This is the lowest plate of a small electric furnace: everything above stands on it, about 280 N. The origin is the furnace's axis on the plate's upper face; y points to the front.

- An octagonal sheet casing, 369.6 mm across its inner flats, closes round it. M4 screws enter from outside, 10 mm below the upper face: one in the middle of each diagonal flat, and two, 42 mm apart, in the front and rear flats.
- Four feet below: M5 screws in pairs 28 mm apart, at radius 160 mm on the diagonals.
- Four pillars above: M5 from below, at radius 150 mm on the axes.
- A terminal block held by M4 screws at x ±26, y 123 mm.
- A cable bush for a 16 mm hole at y 60 mm.
- Alkaline vapour; 12 a year.

The casing's screws need something upright to bite into, and a flat plate needs stiffening. Eight folded lips do both. I laser-cut an octagon from 2.66 mm 304 stainless, which stands the vapour, and fold the lips down 18 mm, so that they just fill the casing's 369.6 mm. Each lip is 2 mm shorter than its side of the flat, so the corners stay open and need no welding.

A sheet of 2.66 mm holds fewer than four M4 threads. The eight casing screws and the two for the terminal block therefore get 5.4 mm holes for clinch nuts, of hardened stainless, since ordinary ones are too soft to bite into 304. At 10 mm down, a nut's 7.9 mm body just clears the bend, which ends 5.3 mm down. The hole's edge is only 2 mm from the bend, and folding would pull it oval, so the eight holes in the lips are drilled and reamed after folding.

The rest is plain: twelve 5.5 mm holes for feet and pillars, and one of 16 mm for the cable bush. The steel is passivated.

The model, in CadQuery:

```python
"""Furnace base."""

import math
import cadquery as cq

THIN = 1.21
PAN = 2.66
CLEAR = {3: 3.4, 4: 4.5, 5: 5.5, 6: 6.6, 8: 9}  # clearance holes
CLINCH = {4: (5.4, 7.9, 2), 6: (8.7, 11, 4)}  # self-clinching nuts: hole, body and height
CLINCH_HOLE = CLINCH[4][0]
SIDES = (-1, 1)
CASING_AF = 372
PAN_R, PAN_LIP, PAN_SCREW = CASING_AF / 2 - THIN, 18, 10
SEAM_SCREW = 21
DIAGONALS = (45, 135, 225, 315)
STAND_SCREW_R = 160
STAND_SCREWS = 28
PROP_R, PROP_ANGLES = 150, (0, 90, 180, 270)
BLOCK_Y = 123
BLOCK_HOLES = 52
LEAD_Y = 60
LEAD_HOLE = 16


def polar(r, angle, about=(0, 0)):
    return (about[0] + r * math.cos(math.radians(angle)), about[1] + r * math.sin(math.radians(angle)))


def turned(body, angle):
    return body.rotate((0, 0, 0), (0, 0, 1), angle)


STAND_TOP_SCREWS = [
    polar(s * STAND_SCREWS / 2, a + 90, about=polar(STAND_SCREW_R, a)) for a in DIAGONALS for s in SIDES
]
PROPS = [polar(PROP_R, a) for a in PROP_ANGLES]
BLOCK_SCREWS = [(s * BLOCK_HOLES / 2, BLOCK_Y) for s in SIDES]


def casing_screws():
    """Places round the furnace, as angle and offset: one on each slanted face, and a pair at each seam."""
    return [(a, 0) for a in DIAGONALS] + [(a, s * SEAM_SCREW) for a in (90, 270) for s in SIDES]


def furnace_pan():
    """An octagon, its top on z = 0, with eight lips folded down that take the casing's clinch nuts."""
    flat = PAN_R - 2 * PAN
    width = 2 * flat * math.tan(math.radians(22.5)) - 2
    pan = turned(
        cq.Workplane("XY").polygon(8, 2 * flat / math.cos(math.radians(22.5))).extrude(-PAN),
        22.5,
    )
    # a square bend and its leg
    lip = (
        cq.Workplane("XZ")
        .moveTo(flat - PAN, 0)
        .lineTo(flat, 0)
        .tangentArcPoint((2 * PAN, -2 * PAN))
        .vLineTo(-PAN_LIP)
        .hLine(-PAN)
        .vLineTo(-2 * PAN)
        .tangentArcPoint((-PAN, PAN))
        .hLine(-PAN)
        .close()
        .extrude(width / 2, both=True)
    )
    for a in range(0, 360, 45):
        pan = pan.union(turned(lip, a))
    for a, u in casing_screws():
        hole = (
            cq.Workplane("YZ", origin=(PAN_R, u, -PAN_SCREW))
            .circle(CLINCH_HOLE / 2)
            .extrude(2 * PAN, both=True)
        )
        pan = pan.cut(turned(hole, a))
    return pan


result = (
    furnace_pan()
    .faces(">Z")
    .workplane(origin=(0, 0, 0))
    .pushPoints(PROPS + STAND_TOP_SCREWS)
    .hole(CLEAR[5])
    .faces(">Z")
    .workplane(origin=(0, 0, 0))
    .pushPoints(BLOCK_SCREWS)
    .hole(CLINCH_HOLE)
    .faces(">Z")
    .workplane(origin=(0, 0, 0))
    .pushPoints([(0, LEAD_Y)])
    .hole(LEAD_HOLE)
)
```
